Each track runs round a front idler wheel, held between two side plates. Please design the plate; 1,200 a year.

Take the idler's axis as datum, x forward. The axle is 25 mm in diameter and 52 long, with an M10 thread in each end, and the plates bear on its end faces. They carry the load back to an upright base plate, 12 thick and 52 wide, whose front face is at x -88 and which spans 44 above and below the axis.

Room: the track's guide horns pass round the front at a radius of 58. A road roller's rims turn close outside, 36 from the track's centre plane, so nothing but the bolt head at the axle may stand further out than 35.

In reverse at peak torque, each plate takes 4.1 kN rearward and 1.8 kN downward at the axle. It works in mud.

The load runs back and down from the axle to the base, so the plate is a taper: 40 mm high at the front and 76 mm at the back. It laps the side of the base by 7 mm for the weld.

At the base's front face the section is 74 × 6 mm. The downward 1.8 kN at 88 mm gives 29 MPa in bending, and the rearward 4.1 kN adds 9 MPa. Plain S235 is ample, and it welds easily.

Thickness is set by the room: the plate starts 26 mm from the centre plane, so 6 mm brings it to 32 and leaves 4 mm to the roller's rims. The front reaches only 22 mm past the axis, with corners of 16 mm radius, well inside the guide horns.

A single 10.5 mm hole takes the M10 bolt. The part is a flat laser blank with no bend, and it fits either side.

CAD program (FreeCAD, mm):

```python
"""Fork cheek."""

import FreeCAD as App
import Part
from FreeCAD import Vector

IDLER_X = 529
IDLER_BACK = 47
BEAM_END = 382
FORK_X = BEAM_END + IDLER_BACK
CHEEK_T = 6


def plate(t, corners, holes=()):
    """Flat metal on a plane. Corners are (x, y) or (x, y, radius); holes are (x, y, diameter)."""
    points = [Vector(corner[0], corner[1], 0) for corner in corners]
    outline = Part.makePolygon(points + points[:1])
    solid = Part.Face(outline).extrude(Vector(0, 0, t))
    for x, y, radius in (corner for corner in corners if len(corner) == 3):
        middle = Vector(x, y, t / 2)
        edges = [e for e in solid.Edges if e.CenterOfMass.distanceToPoint(middle) < 0.001]
        solid = solid.makeFillet(radius, edges)
    for x, y, d in holes:
        solid = solid.cut(Part.makeCylinder(d / 2, t + 2, Vector(x, y, -1)))
    return solid


back = FORK_X + 5 - IDLER_X
cheek = plate(CHEEK_T, [(back, -38), (22, -20, 16), (22, 20, 16), (back, 38)], [(0, 0, 10.5)])

result = cheek
Part.show(result)
```
